Needed: the floor and lower half of both sides of an IP65 wall cabinet, 2,000 a year. From the centre of the cabinet's rear face (x right, y up, z forward), it meets a 1.52 mm steel back pan at z = 7, outline 400 x 600 mm with 5 mm corners, and the upper wall half at y = 0; a 316 x 126 mm gland plate lies on the floor at x = 0, z = 95, with an 18 mm gasket band and M5 screws at x = ±50 and ±149, 54 mm before and behind its middle, and at x = ±149 on it. A hinge lug seats at z = 180 with M4 screws at (-188.5, -223) and (-188.5, -237) and bears a 6 kg door, whose 8 mm foam seal follows a 356.5 x 556.5 mm rectangle on its inner face at z = 198.5 and wants 25 to 40% squeeze; a 346 mm wide equipment plate must pass the front.

The back pan sets the sheet at 1.52 mm for a butt weld, and DC01 suits laser, brake and welding. Half a ring is a U that can leave the press brake. A full ring would close round the punch.

At the front a flange turns in by 25 mm and leaves a 350 mm opening, 2 mm clear of the plate on each side. Its face at z = 180 seats the hinge lug. A lip then rises 13 mm and turns outward under the seal's middle line. Its top at z = 193 leaves 5.5 mm for the foam: (8 - 5.5) / 8 = 31% squeeze. Flange and lip form a gutter that keeps running water off the seal. The corners are mitred and welded tight.

The floor opening is 280 x 90 mm, so the gasket keeps its full 18 mm band. The floor's ten screw holes are 5.5 mm.

The model, in build123d:

```python
"""Lower wall."""

from build123d import *

WIDTH, HEIGHT, DEPTH = 400, 600, 200
CORNER_R = 5
SHEET, BEND_R = 1.52, 1.5  # body and door, inside radius
FOLD = SHEET + BEND_R
SEAM = 0.1
BACK_DEPTH, BODY_DEPTH = 7, 180  # to the ground seam and to the front flange
FLANGE, LIP, GUTTER = 25, 13, 6.5  # rain gutter round the opening
GLAND_Z = 95
GLAND_W = 316
GLAND_H = 126
GLAND_R = 6
GLAND_LAP = 18
GLAND_SCREWS = [(x, y) for x in (-149, -50, 50, 149) for y in (-54, 54)] + [(-149, 0), (149, 0)]
HINGE_X = -192
HINGE_YS = (-230, 230)
LUG_SCREWS = [(3.5, -7), (3.5, 7)]  # from the hinge's axis
CLEARANCES = {4: 4.5, 5: 5.5, 8: 9}  # ISO 273, medium
CUT, KEEP = Mode.SUBTRACT, Mode.INTERSECT


def level(z):
    return Plane.XY.offset(z)


def rects(plane, w, h, spots=((0, 0),), r=0):
    with BuildSketch(plane) as sketch:
        with Locations(*spots):
            RectangleRounded(w, h, r) if r else Rectangle(w, h)
    return sketch.sketch


def discs(plane, d, spots=((0, 0),)):
    with BuildSketch(plane) as sketch:
        with Locations(*spots):
            Circle(d / 2)
    return sketch.sketch


def outline(plane, points, r=0):
    points = [Vector(p) for p in points]
    if sum(a.cross(b).Z for a, b in zip(points, points[1:] + points[:1])) < 0:
        points.reverse()
    with BuildSketch(plane) as sketch:
        Polygon(*points, align=None)
        if r:
            fillet(sketch.vertices(), r)
    return sketch.sketch


def mirrored(points):
    return [(-x, y) for x, y in reversed(points) if x]


def both_sides(half):
    """A right-hand run of points and its mirror image."""
    return half + mirrored(half)


def gutter(length, reach, seam, slit):
    """Flange, lip and out-turned edge of the wall at y = reach. The mitres meet on the inside and leave a groove for the weld."""
    under, lip, top = BODY_DEPTH - SHEET, reach - FLANGE, BODY_DEPTH + LIP
    straight, corner = length / 2 - CORNER_R, length / 2 - seam
    with BuildPart() as mitres:
        extrude(outline(Plane.XY, both_sides([(corner, reach), (corner - 2 * FLANGE, reach - 2 * FLANGE)])), DEPTH)
    with BuildLine(Plane.YZ.offset(-length / 2)) as inside:
        FilletPolyline((reach - CORNER_R, under), (lip, under), (lip, top), (lip + GUTTER, top), radius=FOLD)
    skin = Shell([(Face.extrude(edge, (length, 0, 0)) & mitres.part).face() for edge in inside.edges()])
    with BuildPart() as fold:
        with BuildSketch(level(under)):  # the flange reaches into the round corners
            RectangleRounded(length - 2 * SHEET, 2 * (reach - SHEET), CORNER_R - SHEET)
            with Locations((0, reach)):
                Rectangle(length, 2 * CORNER_R, mode=KEEP)
                Rectangle(2 * straight, 2 * FOLD, mode=CUT)
        extrude(amount=SHEET)
        add(mitres.part, mode=KEEP)
        add(Solid.thicken(skin, -SHEET * skin.faces().sort_by(Axis.Z)[-1].normal_at().Z))
        with BuildSketch(Plane.YZ):  # its bend
            with Locations((reach - FOLD, BODY_DEPTH - FOLD)):
                Circle(FOLD)
                Circle(BEND_R, mode=CUT)
                Rectangle(FOLD, FOLD, align=Align.MIN, mode=KEEP)
        extrude(amount=straight - slit, both=True)
    return fold.part


UNDERSIDE = Plane(origin=(0, -HEIGHT / 2, GLAND_Z), x_dir=(1, 0, 0), z_dir=(0, 1, 0))
side = -1
seam = -SEAM
slit = 0

with BuildPart() as wall:
    with BuildSketch(level(BACK_DEPTH)):
        RectangleRounded(WIDTH, HEIGHT, CORNER_R)
        RectangleRounded(WIDTH - 2 * SHEET, HEIGHT - 2 * SHEET, CORNER_R - SHEET, mode=CUT)
    extrude(amount=BODY_DEPTH - SHEET - seam - BACK_DEPTH)
    with BuildSketch(level(BODY_DEPTH - FOLD)):  # only the round corners run on to the flange
        Rectangle(WIDTH - 2 * CORNER_R, HEIGHT)
        Rectangle(WIDTH, HEIGHT - 2 * CORNER_R)
    extrude(amount=FOLD, mode=CUT)
    for length, reach, turn in ((WIDTH, HEIGHT / 2, 0), (HEIGHT, WIDTH / 2, 90)):
        fold = gutter(length, reach, seam, slit)
        with PolarLocations(0, 2, start_angle=turn):
            add(fold)
    extrude(discs(level(BODY_DEPTH), CLEARANCES[4], [(HINGE_X + x, at + y) for at in HINGE_YS for x, y in LUG_SCREWS]), -SHEET, mode=CUT)
    extrude(rects(UNDERSIDE, GLAND_W - 2 * GLAND_LAP, GLAND_H - 2 * GLAND_LAP, r=GLAND_R), SHEET, mode=CUT)
    extrude(discs(UNDERSIDE, CLEARANCES[5], GLAND_SCREWS), SHEET, mode=CUT)
    split(bisect_by=Plane(origin=(0, 0, 0), z_dir=(0, side, 0)))

result = wall.part
```
